Four air-spring legs carry a 600 kg granite optical unit, and something on the floor must hold them in position and anchor them. From its centre the legs stand at ±265 and ±340 mm. Each has a round foot of 200 mm diameter, 15 mm thick, fixed by two M8 screws on an 88 mm radius, diagonally opposite at 45°. Each leg also needs two M16 floor anchors that can be tightened with the leg in place. The legs share the weight, about 1,500 N each, and the moving stage adds up to 75 N sideways along each axis. The part is brought in flat through a doorway 860 mm wide. Forty are built a year.

The floor takes the weight, so this part mainly has to keep four positions and spread the anchors' grip. A single flat plate does that without welding, and so without distortion under the feet. I laser-cut it from 12.7 mm S235.

It has a 230 mm square pad under each foot, joined by bars 80 mm wide. Overall it measures 760 × 910 mm and passes the doorway with 100 mm to spare. The open middle brings it down to about 33 kg.

The anchor holes are 18 mm wide, 85 mm out from the leg's centre both ways, on the same diagonal as the leg's screws. That is 120 mm from the centre, so an M16 nut clears the foot's rim by 6 mm and a spanner can reach it.

The M8 holes are tapped in the plate. A 25 mm screw through the foot engages 10 mm, eight pitches, and doesn't touch the floor. Powder coating protects the steel.

CAD program (OpenSCAD, mm):

```openscad
// Floor frame. Ties the four legs together, and takes two M16 floor anchors beside each
// The frame's centre lies at x = -665, y = 90, not at the origin; its underside, on the floor, is z = 0

$fn = 96;

CLEAR_M16 = 18;  // clearance hole
PLATE = 12.7;
LEGS = [for (x = [-930, -400], y = [-250, 430]) [x, y]];
LEG_SCREW_R = 88;
LEG_PAD = 230;
ANCHOR_OFF = 85;
FRAME_BAR = 80;
CORNER_R = 20;
LEG_SCREW_D = 8;
eps = 0.01;

first = LEGS[0];
last = LEGS[3];
across = last[0] - first[0];
along = last[1] - first[1];

module at_legs() {
    for (p = LEGS) translate(p) children();
}

module leg_screws() {
    for (a = [45, 225]) rotate(a) translate([LEG_SCREW_R, 0]) children();
}

module outline() {
    translate((first + last) / 2)
        difference() {
            square([across + LEG_PAD, along + LEG_PAD], center = true);
            square([across - LEG_PAD, along + LEG_PAD - 2 * FRAME_BAR], center = true);
            square([across + LEG_PAD - 2 * FRAME_BAR, along - LEG_PAD], center = true);
        }
}

module plan() {
    difference() {
        // round the outer and inner corners alike
        offset(r = -CORNER_R) offset(r = 2 * CORNER_R) offset(delta = -CORNER_R)
            outline();
        at_legs()
            for (s = [1, -1])
                translate([s * ANCHOR_OFF, s * ANCHOR_OFF]) circle(d = CLEAR_M16);
    }
}

module frame() {
    difference() {
        linear_extrude(PLATE) plan();
        at_legs() leg_screws()
            translate([0, 0, -eps]) cylinder(d = LEG_SCREW_D, h = PLATE + 2 * eps);
    }
}

frame();
```
